Four of these posts show a press setter when a punching tool is fully closed.

- Each stands on the ground top of the lower shoe, the datum. The upper shoe's ground underside must just meet it at 98.5 mm.
- All four in a tool must touch together.
- An M6 thread, 14 mm deep, lies in the lower shoe under each post's centre.
- Two of the four stand in 32 mm holes through the tool's plates.
- If the ram is set too low, the four may share the press's whole rated force of 1,100 kN, 275 kN each.
- Light oil, repeated light contact.
- 80 a year.

The height is given, so the choices are diameter, hardness and how to hold the post. A 30 mm round leaves 1 mm all round in the 32 mm holes. It is turned from 42CrMo4, hardened to 45 HRC, and the four posts of a tool are ground to height as a set so that they meet the shoe together.

One M6 × 60 screw holds it from above. An 11 mm counterbore, 50 mm deep, brings the head down so that a stock screw reaches 11.5 mm into the thread.

The counterbored length is the weakest section of the body: 275,000 N ÷ 612 mm² = 449 N/mm². The 0.5 mm edge chamfer raises the pressure on the top face to about 486 N/mm². The hardened post takes that, but a softer shoe could be marked, so the post is a setting gauge and no guard against overload.

The part in build123d (millimetres):

```python
"""Stop block."""

from build123d import *

LOWER_T = 40
DAYLIGHT = 102
RISER_H = 90
MOUTH = 0.5
DIE_T = 35
BACKING_T = 9.5
PUNCH_L, STAGGER, ENTRY = 56, 0.5, 1.5
STOP_D = 30
STOP_CBORE_D = 11
STOP_CBORE_DEPTH = 50
SMALL_CLEAR = 6.6
LOWER_TOP = RISER_H + LOWER_T
DIE_TOP = LOWER_TOP + DIE_T
UPPER_Z = LOWER_TOP + DAYLIGHT
BACKING_Z = UPPER_Z - BACKING_T
RAM_DOWN = BACKING_Z - (PUNCH_L - STAGGER) - DIE_TOP + ENTRY
STOP_H = DAYLIGHT - RAM_DOWN
ON_FLOOR = (Align.CENTER, Align.CENTER, Align.MIN)

with BuildPart() as stop:
    Cylinder(STOP_D / 2, STOP_H, align=ON_FLOOR)
    chamfer(stop.edges().filter_by(GeomType.CIRCLE), MOUTH)
    with Locations((0, 0, STOP_H)):
        CounterBoreHole(SMALL_CLEAR / 2, STOP_CBORE_D / 2, STOP_CBORE_DEPTH)

result = stop.part
```
